Closing one end of a twin-piston rotary table, this cap brings in the air and holds the two end stops. From the table's centre plane and mounting face, the 65 x 37 mm body end has 18 mm bores at y ±15.5, z 16, air channels of 3 mm at y ±23, z 30, M4 threads for 16 mm long screws at y ±10.5, z 32.2 and y ±25, z 5, and an O-ring round each bore with its channel; M12 x 1 stops enter at y ±14, z 16, each with a 20 mm seal washer on the outer face. Each bore and its channel need an M5 air connection at the end and another at the side, 4 mm switches must slide past at z 10 and 22 on both sides, and the cap sees 1.2 MPa at proof and 356 N on one stop, 4,000 a year.

I die-cast it in A380, since the two feed chambers, the screw notches and the switch grooves can all come from the die. It is 11 mm thick, and the M12 x 1 threads use all of that, giving 11 turns for the 356 N.

Each chamber is 4.4 mm deep and joins a bore to its channel while leaving the stop thread whole. The end and side ports meet inside, and a 3 mm drilling leads on to the chamber. Cored pockets between these features keep the walls even. Between each lower screw notch and the switch groove beside it, an unbroken wall would thin to 0.5 mm at the outer face, too thin to be sure of filling. So a gap 3 mm wide at its floor and as deep as the notch joins the two there, which leaves 1.5 mm of wall at its edges.

The outside has 1.5 degrees of draft and the cores 3 degrees. The cap stops 0.5 mm short of the body's underside and 0.3 mm short of its top, so it can't lift the unit off its mounting. Drilling opens pores, so the casting is impregnated before painting.

CAD program (CadQuery, mm):

```python
"""Stop cap. The stop threads run through its whole thickness.

Here x runs across the body from its centre plane and y up from its mounting face, which the brief calls y and z; z runs outward from the joint face.
"""

import math
import cadquery as cq

PITCH = {3: 0.5, 4: 0.7, 5: 0.8, 6: 1.0, 10: 1.5, 12: 1.0}
TAP_DRILL = {3: 2.5, 4: 3.3, 5: 4.2, 6: 5.0, 10: 8.5, 12: 11.0}
CLOSE_CLEAR = {4: 4.3}  # ISO 273 fine
POINT = 140  # drills of the mill and the lathe
JIG_POINT = 118  # drills of the drill jig
LEAD = 0.3  # lead-in at the mouths of holes
BODY_W = 65
BODY_H = 37
BORE_Z = 16
BORE_Y = 15.5
CHANNEL_D, CHANNEL_Y, CHANNEL_Z = 3, 23, 30  # lengthwise air channels
SWITCH_ZS = (BORE_Z - 6, BORE_Z + 6)
CAP_T, CAP_CORNER, CAP_EDGE = 11, 0.8, 0.4
CAP_LOW, CAP_HIGH = 0.5, BODY_H - 0.3  # short of both mounting faces, wherever the cap sits on its screws
DRAFT, CORE_DRAFT, CORE_FILLET = 1.5, 3.0, 0.6
CAP_GROOVE_W, CAP_GROOVE_DEPTH = 4.7, 4.3  # lets a 4 mm switch through to the body's groove
NOTCH_W, NOTCH_DEPTH = 8.2, 4.4
GAP_AT, GAP_L, GAP_W, GAP_ANGLE = (28.5, 8.15), 4, 3, 42  # opens each lower notch into the switch groove beside it, where a wall would be too thin to fill
CAP_M = 4
CAP_SCREWS = [(-10.5, 32.2), (10.5, 32.2), (25, 5), (-25, 5)]
PORT_M, PORT_Y, PORT_Z, PORT_THREAD = 5, 25, 30, 4.5  # M5 x 0.8 air ports
SIDE_PORT_AT = 5.5
AIR_D, SIDE_WAY_L = 3, 12.5  # drilling from a side port to its chamber
FEED_R, FEED_AT, FEED_DEPTH = 3.5, 10.5, 4.4  # the stop cap's chambers lap the bores and leave the stop threads whole
POCKET_DEPTH, SHORT_POCKET = 8, 5.4
CAP_POCKETS = [((0, 4.5), 14, 4, 0, POCKET_DEPTH), ((0, 32.6), 8.5, 4, 0, POCKET_DEPTH), *[((s * 29.3, BORE_Z), 4, 2.5, 90, SHORT_POCKET) for s in (-1, 1)]]
STOP_CAP_SIDE_POCKETS = [(16.2, 33.6, 3.1, 3, 0), (5.8, 26.4, 3.1, 3, 0), (22.7, BORE_Z - 0.5, 5, 2.2, 90), (14, 2.7, 9, 2, 0)]
STOP_CAP_POCKETS = [((0, 18), 20, 5.5, 90, POCKET_DEPTH), *[((s * y, z), *slot, SHORT_POCKET) for s in (-1, 1) for y, z, *slot in STOP_CAP_SIDE_POCKETS]]
STOP_M = 12
STOP_Y = 14
SIDES = (-1, 1)


def polar(r, angle):
    return r * math.cos(math.radians(angle)), r * math.sin(math.radians(angle))


BORES = [(s * BORE_Y, BORE_Z) for s in SIDES]
CHANNELS = [(s * CHANNEL_Y, CHANNEL_Z) for s in SIDES]
STOPS = [(s * STOP_Y, BORE_Z) for s in SIDES]
PORTS = [(s * PORT_Y, PORT_Z) for s in SIDES]


def tip(d, angle=POINT):
    """Length of a drill's point."""
    return d / 2 / math.tan(math.radians(angle / 2))


def drilled_depth(m, thread):
    """Full-diameter depth of the hole for a blind thread."""
    return round(thread + 1.5 * PITCH[m] + 0.1, 1)


def turned(outline):
    """A solid of revolution from (radius, length) corners."""
    return cq.Workplane("XZ").polyline(outline).close().revolve(360, (0, 0, 0), (0, 1, 0))


def hole(d, depth, lead=0.0, point=POINT):
    """A drilled hole that goes down from z = 0."""
    mouth = [(d / 2 + lead + 0.5, 0.5), (d / 2, -lead)] if lead else [(d / 2, 0.5)]
    return turned([(0, 0.5), *mouth, (d / 2, -depth), (0, -depth - (tip(d, point) if point else 0))])


def tapped(m, thread, point=POINT):
    """A blind tapped hole that goes down from z = 0."""
    core, drilled = TAP_DRILL[m], drilled_depth(m, thread)
    return turned([(0, 0.5), (m / 2 + LEAD + 0.5, 0.5), (m / 2, -LEAD), (m / 2, -thread), (core / 2, -thread), (core / 2, -drilled), (0, -drilled - tip(core, point))])


def oval_points(big, small):
    """The four tangent points, anticlockwise, of an oval round two circles, each (middle, radius)."""
    (start, r0), (end, r1) = big, small
    toward = math.degrees(math.atan2(end[1] - start[1], end[0] - start[0]))
    spread = math.degrees(math.acos((r0 - r1) / math.dist(start, end)))
    at = lambda centre, r, angle: tuple(c + v for c, v in zip(centre, polar(r, angle)))
    return at(start, r0, toward - spread), at(end, r1, toward - spread), at(end, r1, toward + spread), at(start, r0, toward + spread)


def oval(big, small):
    a, b, c, d = oval_points(big, small)
    return (
        cq.Workplane("XY")
        .moveTo(*a)
        .lineTo(*b)
        .tangentArcPoint(c, relative=False)
        .lineTo(*d)
        .tangentArcPoint(a, relative=False)
        .close()
    )


def core(profile, depth):
    """The steel of the die that forms a hollow in a cap's joint face."""
    return profile.extrude(depth, taper=CORE_DRAFT).faces(">Z").edges().fillet(CORE_FILLET)


def cap_outside():
    """The drafted block with its switch grooves and screw notches."""
    outline = (
        cq.Sketch()
        .push([(0, (CAP_LOW + CAP_HIGH) / 2)])
        .rect(BODY_W, CAP_HIGH - CAP_LOW)
        .reset()
        .push([(s * BODY_W / 2, z) for s in SIDES for z in SWITCH_ZS])
        .slot(2 * CAP_GROOVE_DEPTH - CAP_GROOVE_W, CAP_GROOVE_W, mode="s")
        .reset()
        .vertices("<X or >X")
        .fillet(CAP_CORNER)
        .reset()
    )
    cap = (
        cq.Workplane("XY")
        .placeSketch(outline)
        .extrude(CAP_T, taper=DRAFT)
        .faces(">Z")
        .edges()
        .fillet(CAP_EDGE)
    )
    floor = CAP_T - NOTCH_DEPTH
    flare = 2 * NOTCH_DEPTH * math.tan(math.radians(CORE_DRAFT))
    for y, z in CAP_SCREWS:
        notch = (
            cq.Workplane("XY", origin=(y, z + math.copysign(NOTCH_W / 2, z - BORE_Z), floor))
            .slot2D(2 * NOTCH_W, NOTCH_W, 90)
            .workplane(offset=NOTCH_DEPTH)
            .slot2D(2 * NOTCH_W + flare, NOTCH_W + flare, 90)
            .loft()
        )
        cap = cap.cut(notch)
    # Gaps from the lower notches to the switch grooves, on the notches' floor
    for s in SIDES:
        gap = (
            cq.Workplane("XY", origin=(s * GAP_AT[0], GAP_AT[1], floor))
            .transformed(rotate=(0, 0, s * GAP_ANGLE))
            .rect(GAP_L, GAP_W)
            .workplane(offset=NOTCH_DEPTH)
            .rect(GAP_L + flare, GAP_W + flare)
            .loft()
        )
        cap = cap.cut(gap)
    return cap


def stop_cap_casting():
    cap = cap_outside()
    for middle, length, width, angle, depth in CAP_POCKETS + STOP_CAP_POCKETS:
        cap = cap.cut(core(cq.Workplane("XY").center(*middle).slot2D(length, width, angle), depth))
    # Each chamber joins a bore to its channel and port
    for bore, channel in zip(BORES, CHANNELS):
        feed = [b + (c - b) * FEED_AT / math.dist(bore, channel) for b, c in zip(bore, channel)]
        cap = cap.cut(core(oval((feed, FEED_R), (channel, CHANNEL_D / 2)), FEED_DEPTH))
    return cap


def side_face(side, at):
    """Half the width of a cap, at a distance from its joint face."""
    return side * (BODY_W / 2 - at * math.tan(math.radians(DRAFT)))


def side_port(side):
    """The mouth of a side port, square to the drafted face."""
    out, up = polar(1, DRAFT)
    return cq.Plane(origin=(side_face(side, SIDE_PORT_AT), PORT_Z, SIDE_PORT_AT), xDir=(0, 1, 0), normal=(side * out, 0, up))


cap = stop_cap_casting()
cap = cap.cut(cq.Workplane("XY", origin=(0, 0, -1)).pushPoints(CAP_SCREWS).circle(CLOSE_CLEAR[CAP_M] / 2).extrude(CAP_T + 2))
for x, y in STOPS:
    cap = cap.cut(hole(STOP_M, CAP_T, LEAD, None).translate((x, y, CAP_T)))
# End ports and side ports meet, and a drilling leads on to the chamber
for x, y in PORTS:
    cap = cap.cut(tapped(PORT_M, PORT_THREAD).translate((x, y, CAP_T)))
for s in SIDES:
    mouth = side_port(s).location
    for tool in (tapped(PORT_M, PORT_THREAD, point=JIG_POINT), hole(AIR_D, SIDE_WAY_L, point=JIG_POINT)):
        cap = cap.cut(cq.Workplane(obj=tool.val().moved(mouth)))

result = cap
```
